- Closes the rear of a 70 mm frameless motor in a robot joint, holds the rear shaft bearing and carries brake and electronics.
- z = 0 is the brake's mounting face, plus toward the motor.
- Motor housing: 70.04 mm bore, 77.9 mm outside, end face at z = 4.5, four M2 threads on a 74 mm circle from 15°.
- Bearing 32 mm outside, 7 wide, at z 2.4 to 9.4. It must slide, pushed by a wave washer 1.4 mm high at work.
- A 43 mm rim on the shaft turns from z = 10 upward.
- On the rear face: brake, three M2.5 screws on 50 mm from 30°; board posts, three M2.5 on 64 mm from 60°; two legs of a heat-carrying plate, M2.5 on 64 mm at 150° and 330°.
- Three motor leads pass at 0°, centred 31 mm from the axis.
- Brake torque 1 N m; a few watts of heat flow from the legs to the housing.
- Needed: 1,000 a year.

Heat has to cross this piece, so it is aluminium: 6061-T6, turned from bar, then drilled and notched. The plate is 6 mm thick, which also gives the M2.5 screws a full thread without inserts.

A 70 mm spigot, 1.5 mm long, centres it in the housing's bore. The rim beside it is 77.6 mm, just inside the housing's outside.

The bearing seat is 32.02 mm, so the outer ring can slide under the washer. A 1 mm lip with a 29 mm hole holds the washer from behind. The seat needs more depth than the plate has, so a 37 mm boss rises to 9.4 mm. That covers the full bearing width and stays 0.6 mm clear of the turning rim. Its wall is 2.5 mm.

The leads pass through an 8 mm notch, open at the rim and reaching in to a radius of 28 mm. An open notch takes the leads from the side, with no threading.

CAD program (CadQuery, mm):

```python
"""End shield 25. z = 0 is the face that carries the brake. The rear bearing floats in an H7 seat, on a wave washer."""

import cadquery as cq

CLEAR = {2: 2.2, 2.5: 2.7, 3: 3.4, 4: 4.5, 5: 5.5, 6: 6.6, 8: 9}
LEAD_IN = 0.4
SLIP = 0.02

bearing_od, bearing_w = 32, 7
shield_t = 6
SPIGOT = 1.5
BOSS_WALLS = 5
HEAT_LEG = 330
NOTCH_W = 8
WAVE_H = 1.4

stator = 70
lead_r = 31
body = 78
brake_d = 56

# A bolt circle: hole diameter, count, diameter, angle of the first
shield_screws = (CLEAR[2], 4, stator + 4, 15)
brake_screws = (2.5, 3, 50, 30)
posts = (2.5, 3, brake_d + 8, 60)  # the encoder board's, outside the brake
leg_screws = (2.5, 2, brake_d + 8, HEAT_LEG - 180)

# Where the motor's leads pass the end shield: a notch from the rim to this radius.
lead_slot = lead_r - 3

top = 1 + WAVE_H + bearing_w
rim_r = (body - 0.4) / 2
spigot_r = stator / 2
boss_r = (bearing_od + BOSS_WALLS) / 2
seat_r = (bearing_od + SLIP) / 2
bore_r = (bearing_od - 3) / 2
ledge = shield_t - SPIGOT
c = LEAD_IN

# The outline of (radius, height), with a lead-in on each edge
shield = (
    cq.Workplane("XZ")
    .polyline([
        (bore_r + c, 0),
        (rim_r - c, 0), (rim_r, c),
        (rim_r, ledge - c), (rim_r - c, ledge),
        (spigot_r, ledge),
        (spigot_r, shield_t - c), (spigot_r - c, shield_t),
        (boss_r, shield_t),
        (boss_r, top - c), (boss_r - c, top),
        (seat_r + c, top), (seat_r, top - c),
        (seat_r, 1),
        (bore_r + c, 1), (bore_r, 1 - c),
        (bore_r, c),
    ])
    .close()
    .revolve(360, (0, 0, 0), (0, 1, 0))
)

for d, count, circle, start in (shield_screws, brake_screws, posts, leg_screws):
    shield = shield.cut(
        cq.Workplane("XY")
        .polarArray(circle / 2, start, 360, count)
        .circle(d / 2)
        .extrude(shield_t)
    )

shield = shield.cut(
    cq.Workplane("XY")
    .center(lead_slot + 15, 0)
    .slot2D(30, NOTCH_W)
    .extrude(shield_t)
)

result = shield
```
